The last bevel gear in a robot's wrist drives the tool flange's reducer through this short shaft. Counting from the bevel's apex, the gear (bore 25 mm, 4 mm keyway) and its shim take up 19–41, ball bearings of 25 x 47 x 12 mm stand at 41–53 and 90–102, and a lip seal for a 30 mm shaft runs at 81–88 between two oil rooms. The reducer's input sleeve, with an internal spline of 15 teeth and module 0.7, lies at 125–145. At most 12.5 N m passes, at up to 4,300 rpm. Yearly quantity: 400.

Two very different bores meet here: 25 mm at the gear and bearings, and a spline under 12 mm at the reducer. One stepped shaft, turned from heat-treated 42CrMo4, joins them without a coupling.

The gear's end and both bearing seats are 25 mm, ground for a tight inner ring. Between the bearings a 30 mm land places them with its shoulders and is hardened for the seal's lip. A 4 mm keyway drives from the gear.

Past the second bearing the shaft steps down at 103 to 11.9 mm, the spline's tip diameter. The teeth run from 125 to 145, the sleeve's full length. Ahead of them a 10 mm neck of 8.5 mm lets the spline cutter run out. It is the weakest section: 12.5 N m gives 104 MPa of shear, which this steel carries easily.

The model, in FreeCAD:

```python
"""Pinion shaft."""

import math
import FreeCAD as App
import Part
from FreeCAD import Vector


def sin(angle):
    return math.sin(math.radians(angle))


def cos(angle):
    return math.cos(math.radians(angle))


LEAD_IN = 0.5
TIGHT = 0.02  # goes onto a pressed seat
SNUG = 0.012  # goes onto a ground shaft (k5), and comes off the bore of a hub that is pressed on it
SMALL_BODY_L = 45
SEALS = {"Cartridge seal": (30, 42, 7)}  # shaft, seat, width
BEARINGS = {"6005": (25, 47, 12)}  # bore, outside, width
MITRE_TOE = 19
MITRE_BACK = 41
CARTRIDGE_END = 102
JOURNAL = BEARINGS["6005"][0] + SNUG
COLLAR = (MITRE_BACK + BEARINGS["6005"][2], CARTRIDGE_END - BEARINGS["6005"][2])
A6_SEAT = 170
SPLINE_MODULE, SPLINE_L, SPLINE_NECK = 0.7, 20, 10
SPLINE = 15  # teeth
SPLINE_D = round(SPLINE_MODULE * (SPLINE + 2), 1)
NECK_D = round(SPLINE_MODULE * (SPLINE - 2.5) - 0.25, 1)
KEY_W, KEY_L, KEY_DEPTH = 4, 16, 2.5  # DIN 6885 A, in a small size that spares the hollow shafts
GEAR_KEY = (MITRE_TOE + MITRE_BACK) / 2
LAND_D = SEALS["Cartridge seal"][0] - TIGHT  # hardened and ground for a seal's lip
PINION_END = A6_SEAT - SMALL_BODY_L + SPLINE_L


def spun(points):
    """A solid of revolution about z, from (radius, z) points."""
    wire = Part.makePolygon([Vector(r, 0, z) for r, z in points + points[:1]])
    return Part.Face(wire).revolve(Vector(0, 0, 0), Vector(0, 0, 1), 360)


def tooth(module, teeth):
    """One flank of an involute tooth, as (radius, degrees from the tooth's middle), root to tip."""
    pitch, base = module * teeth / 2, module * teeth / 2 * cos(20)

    def involute(r):
        a = math.acos(min(base / r, 1))
        return math.tan(a) - a

    return [(r, math.degrees(math.pi * module / 2 / (2 * pitch) + involute(pitch) - involute(r)))
            for r in (pitch + module * k for k in (-1.25, -0.5, 0.25, 1))]


def spline(start):
    """A splined end, with a lead-in at its far edge."""
    flank = tooth(SPLINE_MODULE, SPLINE)
    outline = [Vector(r * cos(360 * k / SPLINE + a), r * sin(360 * k / SPLINE + a), start)
               for k in range(SPLINE) for r, a in [(r, -a) for r, a in flank] + flank[::-1]]
    teeth = Part.Face(Part.makePolygon(outline + outline[:1])).extrude(Vector(0, 0, SPLINE_L))
    tip = SPLINE_D / 2 - LEAD_IN
    lead = Part.makeCone(tip + SPLINE_L, tip, SPLINE_L, Vector(0, 0, start))
    lead.rotate(Vector(0, 0, 0), Vector(0, 0, 1), 180 / SPLINE)  # the cone's seam lies in a gap
    return teeth.common(lead)


def keyway(d, middle):
    """The cutter of a DIN 6885 keyway on the +x side."""
    x, r = d / 2 - KEY_DEPTH, KEY_W / 2
    low, high = middle - KEY_L / 2 + r, middle + KEY_L / 2 - r
    slot = Part.Wire([
        Part.LineSegment(Vector(x, r, low), Vector(x, r, high)).toShape(),
        Part.Arc(Vector(x, r, high), Vector(x, 0, high + r), Vector(x, -r, high)).toShape(),
        Part.LineSegment(Vector(x, -r, high), Vector(x, -r, low)).toShape(),
        Part.Arc(Vector(x, -r, low), Vector(x, 0, low - r), Vector(x, r, low)).toShape(),
    ])
    return Part.Face(slot).extrude(Vector(KEY_W, 0, 0))


spline_start = PINION_END - SPLINE_L
shaft = spun([
    (0, MITRE_TOE),
    (JOURNAL / 2 - LEAD_IN, MITRE_TOE),
    (JOURNAL / 2, MITRE_TOE + LEAD_IN),
    (JOURNAL / 2, COLLAR[0]),
    (LAND_D / 2 - LEAD_IN, COLLAR[0]),
    (LAND_D / 2, COLLAR[0] + LEAD_IN),
    (LAND_D / 2, COLLAR[1] - LEAD_IN),
    (LAND_D / 2 - LEAD_IN, COLLAR[1]),
    (JOURNAL / 2, COLLAR[1]),
    (JOURNAL / 2, CARTRIDGE_END + 1 - LEAD_IN),
    (JOURNAL / 2 - LEAD_IN, CARTRIDGE_END + 1),
    (SPLINE_D / 2, CARTRIDGE_END + 1),
    (SPLINE_D / 2, spline_start - SPLINE_NECK),
    (NECK_D / 2, spline_start - SPLINE_NECK),
    (NECK_D / 2, spline_start),
    (0, spline_start),
])
shaft = shaft.cut(keyway(JOURNAL, GEAR_KEY))
shaft = shaft.fuse(spline(spline_start)).removeSplitter()

result = shaft
Part.show(result)
```
